- Body of a 12 V fan motor: holds the lower bearing and returns the magnets' field.
- Datum: axis; z = 0 under the floor, z up.
- Bearing: 16 mm ball on an 8 mm shaft, centre at z -2; its retainer takes three 3 mm rivets at radius 17.5.
- Steel lining ring, 64.2 mm outside, z 6 to 60, 49 mm² in section. Each side carries 0.28 mWb; stay below 1.5 T.
- End bracket: 2.28 mm sheet, seated at z 73, with four 14 mm lugs at -30° and every 90°.
- Brush card: four 5.8 mm ears, 23.5 mm either side of the -30° line, resting at z 70.4.
- Lead grommet: 5 mm neck, 2.5 mm clockwise of that line seen from above, from z 64.5 up.
- Two M4 studs at radius 23, ±90°. Three 6 mm rubber pegs at z 56.5, at -90°, 30° and 150°.
- Cooling air enters through the floor inside radius 28.
- It floats in a 71.8 mm bore. 100,000 a year.

The field sets the wall. Under the grommet's notch only 64.5 mm of height is left, so 2.28 mm gives 147 mm². With the ring's 49 mm² that makes 0.28 mWb / 196 mm² = 1.43 T.

Soft DC01 steel carries flux well and draws deep. The can is drawn in three steps, pierced afterwards and zinc plated. At 69 mm across it keeps 1.4 mm from the bore round it.

The floor dips into a boss with a cone at 35° to the axis, on which the bearing's ball can align itself. An 8.8 mm hole below it clears the shaft. Four 8 mm holes let the air in.

The rim does the locating. Between its notches it stands 1.5 mm above the bracket's seat and centres the bracket. Eight prongs, 2.5 mm wide, are staked 1.5 mm over the lugs' sides, so the motor closes without screws.

The part in FreeCAD (millimetres):

```python
"""Can."""

import FreeCAD as App
import Part
from FreeCAD import Vector
from math import cos, radians, sin, tan

POCKETS = 3
POCKET_ANGLE = -90
PORT_ANGLE = -30
STUD_R = 23
STUD_D = 4
PEG_D, PEG_Z = 6, 80.5
CAN_Z, CAN_H, CAN_R, CAN_T = 24, 73, 34.5, 2.28  # the wall returns the field, together with the flux ring
CAN_IN = CAN_R - CAN_T
RIM_Z = CAN_Z + CAN_H
DRAW_R = 2.5
REGISTER_H = 1.5
LOCKS, LOCK_W, LOCK_FIT = 4, 14, 0.1  # the end bracket's four lugs lie on the steel, in notches of the rim
PRONG_W, PRONG_H, PRONG_REACH = 2.5, 2, 1.5  # staked over both sides of each lug
EAR_T = 2.5
EAR_PLAY = 0.1
EAR_SLOT = 6
EAR_SLOT_PITCH = 47
FLOOR_CORNER, BOSS_CORNER, SHAFT_HOLE = 4.6, 1.9, 8.8
AIR_HOLE_D, AIR_HOLE_GRID = 8, (40, 23)
GROMMET_Y = -2.5
GROMMET_Z = 88.5
GROMMET_W = 5
BALL_R = 8
SEAT_ANGLE, SEAT_SINK, BOSS_H = 35, 4.3, 10.5
RIVETS = 3
RIVET_R = 17.5
RIVET_HOLE = 3.2

ORIGIN, Z_AXIS = Vector(0, 0, 0), Vector(0, 0, 1)


def seat_r(height):
    """Middle of the sheet in a bearing's conical seat, at a height over the middle of the flat."""
    return (BALL_R + CAN_T / 2 - (height + CAN_T / 2 - SEAT_SINK) * sin(radians(SEAT_ANGLE))) / cos(radians(SEAT_ANGLE))


def sheet_side(offset, height):
    """One side of the sheet with sharp corners, at an offset from its middle towards the inside of the can."""
    mid, wall = CAN_T / 2, CAN_R - CAN_T / 2
    shift = offset * tan(radians(45 - SEAT_ANGLE / 2))
    return [Vector(x, 0, z) for x, z in [
        (0, mid - BOSS_H + offset), (seat_r(BOSS_H) - shift, mid - BOSS_H + offset),
        (seat_r(0) - shift, mid + offset), (wall - offset, mid + offset), (wall - offset, height)]]


def rounded_face(points, radii):
    """Polygon with a radius at each corner, 0 for a sharp one; the first corner is sharp."""
    edges, last = [], points[0]
    for i in range(1, len(points)):
        point, r = points[i], radii[i]
        if r == 0:
            edges.append(Part.makeLine(last, point))
            last = point
            continue
        back = (points[i - 1] - point).normalize()
        ahead = (points[(i + 1) % len(points)] - point).normalize()
        half = back.getAngle(ahead) / 2
        start, end = point + back * (r / tan(half)), point + ahead * (r / tan(half))
        middle = point + (back + ahead).normalize() * (r / sin(half) - r)
        edges += [Part.makeLine(last, start), Part.Arc(start, middle, end).toShape()]
        last = end
    edges.append(Part.makeLine(last, points[0]))
    return Part.Face(Part.Wire(edges))


def drawn_can(height):
    """The can as drawn."""
    inner, outer = sheet_side(CAN_T / 2, height), sheet_side(-CAN_T / 2, height)
    inner_radii = [0, BOSS_CORNER, DRAW_R + CAN_T, FLOOR_CORNER, 0]
    outer_radii = [0, BOSS_CORNER + CAN_T, DRAW_R, FLOOR_CORNER + CAN_T, 0]
    section = rounded_face(outer + inner[::-1], outer_radii + inner_radii[::-1])
    return section.revolve(ORIGIN, Z_AXIS, 360)


side, reach = (LOCK_W + LOCK_FIT) / 2, PRONG_REACH
lug_top, head = CAN_H + CAN_T, PRONG_H * PRONG_W / (PRONG_W + reach)
outline = [(side, CAN_H), (side + PRONG_W, CAN_H), (side + PRONG_W, lug_top + head),
           (side - reach, lug_top + head), (side - reach, lug_top), (side, lug_top), (side, CAN_H)]
prong = Part.Face(Part.makePolygon([Vector(0, y, z) for y, z in outline])).extrude(Vector(CAN_R, 0, 0))
wall = Part.makeCylinder(CAN_R, 2 * CAN_H).cut(Part.makeCylinder(CAN_IN, 2 * CAN_H))
prongs = [prong.common(wall), prong.mirror(ORIGIN, Vector(0, 1, 0)).common(wall)]

# Notches for the bracket's lugs, the brush card's ears and the grommet
lug_notch = Part.makeBox(CAN_R, 2 * side, CAN_H, Vector(CAN_R / 2, -side, CAN_H))
lug_notches = [lug_notch.rotated(ORIGIN, Z_AXIS, i * 360 / LOCKS) for i in range(LOCKS)]
ear_notches = [
    Part.makeBox(2 * CAN_R, EAR_SLOT, CAN_H, Vector(-CAN_R, y - EAR_SLOT / 2, CAN_H - EAR_T - EAR_PLAY))
    for y in (-EAR_SLOT_PITCH / 2, EAR_SLOT_PITCH / 2)
]
grommet_notch = Part.makeBox(
    CAN_R, GROMMET_W, CAN_H,
    Vector(CAN_R / 2, GROMMET_Y - GROMMET_W / 2, CAN_H + GROMMET_Z - RIM_Z))
can = drawn_can(CAN_H + REGISTER_H)
for notch in [*lug_notches, *ear_notches, grommet_notch]:
    can = can.cut(notch)
can = can.multiFuse([p.rotated(ORIGIN, Z_AXIS, i * 360 / LOCKS) for i in range(LOCKS) for p in prongs])
can = can.removeSplitter().rotated(ORIGIN, Z_AXIS, PORT_ANGLE)

peg_hole = Part.makeCylinder(PEG_D / 2, 2 * CAN_R, Vector(0, 0, PEG_Z - CAN_Z), Vector(1, 0, 0))
for i in range(POCKETS):
    can = can.cut(peg_hole.rotated(ORIGIN, Z_AXIS, POCKET_ANGLE + i * 360 / POCKETS))

air_x, air_y = AIR_HOLE_GRID[0] / 2, AIR_HOLE_GRID[1] / 2
rivet_angles = [radians(i * 360 / RIVETS) for i in range(RIVETS)]
for d, places in [(AIR_HOLE_D, [(x, y) for x in (-air_x, air_x) for y in (-air_y, air_y)]),
                  (STUD_D, [(0, STUD_R), (0, -STUD_R)]),
                  (RIVET_HOLE, [(RIVET_R * cos(a), RIVET_R * sin(a)) for a in rivet_angles]),
                  (SHAFT_HOLE, [(0, 0)])]:
    for x, y in places:
        can = can.cut(Part.makeCylinder(d / 2, 2 * CAN_H, Vector(x, y, -CAN_H)))

result = can.removeSplitter()
Part.show(result)
```
